A small damper with a spring steadies each side of a robot's suspension. Please design what holds its lower eye to the chassis.

The eye is 24 mm wide and 16 mm in diameter, and takes an M6 bolt. The bolt lies level, 13 mm in front of an upright steel wall 4 mm thick, which may be tapped. The damper rises forward from the eye at 27 degrees and swings a few degrees about the bolt. It pushes with up to 270 N and pulls with up to 200 N.

The wall's free edge is 13 mm to one side of the damper's middle plane. Above and below the bolt there is at least 22 mm of flat wall. Number needed: 2,000 a year, in an indoor machine.

A fork holds the bolt at both ends, so the damper's force does not twist it. I bend the fork from 2 mm galvanised sheet, with 24.3 mm between the cheeks for the 24 mm eye. Each cheek is 22 mm high. At 270 N the bolt presses on the two holes with 270/(2 × 2 × 6) = 11 MPa.

The back runs on above and below the fork as a strip 42 mm high. Two M4 screws, 30 mm apart, hold it there, clear of the 16 mm eye. The strip is 20.3 mm wide, exactly the flat between the two bends, and so it stays on the wall although the edge is near.

The push presses the back against the wall, so it is the pull that loads the screws. Its forward part, 200 × cos 27° = 178 N, puts 89 N on each. Its upward part, 200 × sin 27° = 91 N, acts 13 mm from the wall. Over the 30 mm between screws that adds 39 N to the lower one. The resulting 128 N is little for an M4 screw in 4 mm of steel, which holds thousands of newtons.

Both eyes are drilled in line after bending, because bending would shift holes cut beforehand.

The model, in CadQuery:

```python
"""Shock mount. A fork on the upright wall.

Front is toward -y and z is up. The damper's middle plane is x = 0, the wall's face y = 104, and the bolt's axis lies at y = 91, z = 138.
"""

import cadquery as cq

SIDES = (1, -1)
CLEARANCE = {3: 3.4, 4: 4.5, 5: 5.5, 6: 6.6, 8: 9}  # ISO 273, medium
SHEET = 2
SHOCK_FOOT = (91, 138)
EYE_BORE = 6.1
EYE_WIDTH = (24, 12)
EYE_PLAY = 0.3
MOUNT_WIDTH, MOUNT_LENGTH = EYE_WIDTH[0] + EYE_PLAY + 2 * SHEET, 42
WING_Y = 104

MOUNT_SCREWS = [(0, s * (MOUNT_LENGTH / 2 - 6)) for s in SIDES]


def block(width, depth, height, radius):
    """A block from the fork's open end toward the wall, its two upright edges there rounded."""
    return (
        cq.Workplane("XY", origin=(0, y - 9, z))
        .box(width, depth, height, centered=(True, False, True))
        .edges("|Z and >Y")
        .fillet(radius)
    )


(y, z), flat = SHOCK_FOOT, MOUNT_WIDTH - 4 * SHEET
depth = WING_Y - (y - 9)

# The bent sheet; the inner radius is one thickness.
fork = (
    block(MOUNT_WIDTH, depth, 22, 2 * SHEET)
    .cut(block(MOUNT_WIDTH - 2 * SHEET, depth - SHEET, 22, SHEET))
    .edges("|X and <Y")
    .fillet(6)
)

plate = (
    cq.Workplane("XZ", origin=(0, WING_Y, z))
    .rect(flat, MOUNT_LENGTH)
    .extrude(SHEET)
    .edges("|Y")
    .fillet(4)
    .faces("<Y")
    .workplane(centerOption="CenterOfBoundBox")
    .pushPoints(MOUNT_SCREWS)
    .hole(CLEARANCE[4])
)

bolt = cq.Workplane("YZ", origin=(0, y, z)).circle(EYE_BORE / 2).extrude(MOUNT_WIDTH, both=True)

result = fork.union(plate).cut(bolt)
```
